- Closes the open side of a fan wheel and guides air into it, turning with it at 19,000 rpm.
- z = 0 is the top of a fixed plate, 2 mm thick, with an inlet hole of radius 14.2 on the fan's axis. The wheel lies above it.
- Wheel: glass-filled nylon, outer radius 35. Its nine vanes end at z = 2.1 and are about 1.3 mm thick there. Each follows an arc through radius 14.2 at 0 degrees, 24 at -32 and 33.5 at -55.
- A fixed wall surrounds the wheel at radius 37.4.
- Suction at the inlet is 2.8 kPa; little of the delivered air may leak back to it.
- Moist air.
- One for each fan, 100,000 a year.

It has to become one body with the vanes, so it is moulded in the same glass-filled nylon and can be welded to them. Nine grooves, 0.4 mm deep and 1.4 mm wide, locate the vane tips and hold the weld. On floors as flat as the vane tips, an ultrasonic weld would have no edge to melt first and would be patchy. So a pointed ridge runs along the middle of each floor, 0.25 mm high and 0.3 mm wide at its foot. Its section of 0.038 mm² melts into the 0.04 mm² or so that the groove leaves free beside the vane.

The disc is 1.5 mm thick, from z = 1 to 2.5, which keeps 1 mm between it and the fixed plate. Its outer radius is the wheel's 35 mm.

Air would leak back under the disc to the inlet. A neck of 13.5 mm outer radius therefore reaches 1.6 mm down into the plate's hole. The gap round it is 0.7 mm, small enough to throttle the leak and wide enough for moulding scatter and wobble. The opening is 12 mm in radius, and its edge toward the vanes is rounded by 1 mm so that the air turns outward more smoothly.

The part in build123d (millimetres):

```python
"""Impeller shroud. The top of the fixed plate, z = 0 in the brief, is z = 27 here."""

import math
from build123d import *

COVER_Z = 25  # the fixed plate's underside
FAN_EYE_R = 14.2
IMPELLER_R, IMPELLER_EYE_R, IMPELLER_T, VANES, VANE_T = 35, 12, 1.5, 9, 1.4
SHROUD_Z = 28
VANE_SINK = 0.4
RIDGE_W, RIDGE_H = 0.3, 0.25  # on each groove's floor, drawn as moulded; the ultrasonic weld melts it first


def prism(sketch, z0, z1, draft=0):
    """The sketch carried from z0 to z1, narrowing by the draft on its way."""
    faces = [f if f.normal_at().Z > 0 else -f for f in sketch.faces()]
    rise = (0, 0, abs(z1 - z0))
    solids = [Solid.extrude_taper(f, rise, draft) if draft else Solid.extrude(f, rise) for f in faces]
    return [Pos(0, 0, z0) * (s if z1 > z0 else s.mirror(Plane.XY)) for s in solids]


def outline(points, rounds=0):
    """A closed outline; rounds gives a radius for each corner."""
    with BuildSketch() as sketch:
        with BuildLine():
            if rounds:
                FilletPolyline(*points, radius=rounds, close=True)
            else:
                Polyline(*points, close=True)
        make_face()
    return sketch.sketch


def turned(points, rounds=0):
    """A body of revolution about z from its (radius, height) profile."""
    return Solid.revolve((Plane.XZ * outline(points, rounds)).face(), 360, Axis.Z)


def polar(radius, degrees):
    return radius * math.cos(math.radians(degrees)), radius * math.sin(math.radians(degrees))


def around(shapes, count, first=0):
    return [Rot(0, 0, first + 360 * k / count) * shape for k in range(count) for shape in shapes]


VANE_CAMBER = polar(IMPELLER_EYE_R + 2.2, 0), polar(24, -32), polar(IMPELLER_R - 1.5, -55)


def vane_plan(thick):
    """One vane, curved back against the turning."""
    with BuildSketch() as plan:
        with BuildLine(mode=Mode.PRIVATE) as camber:
            ThreePointArc(*VANE_CAMBER)
        SlotArc(camber.wire(), thick)
    return plan.sketch


top, neck = SHROUD_Z + IMPELLER_T, FAN_EYE_R - 0.7
floor, camber = top - VANE_SINK, Edge.make_three_point_arc(*VANE_CAMBER)
with BuildPart() as groove:  # what is cut away for one vane; the ridge stays on the floor
    add(prism(vane_plan(VANE_T), floor, top))
    ridge = turned([(camber.radius - RIDGE_W / 2, floor), (camber.radius + RIDGE_W / 2, floor), (camber.radius, floor + RIDGE_H)])
    add(Pos(*camber.arc_center) * ridge, mode=Mode.SUBTRACT)
with BuildPart() as shroud:  # its neck runs in the fixed plate's hole as a gap seal
    add(turned([(IMPELLER_EYE_R, top), (IMPELLER_R, top), (IMPELLER_R, SHROUD_Z), (neck, SHROUD_Z), (neck, COVER_Z + 0.4), (IMPELLER_EYE_R - 0.06, COVER_Z + 0.4)], [1, 0, 0, 0.4, 0, 0]))
    add(around([groove.part], VANES), mode=Mode.SUBTRACT)  # the vanes are welded into these grooves

result = shroud.part
```
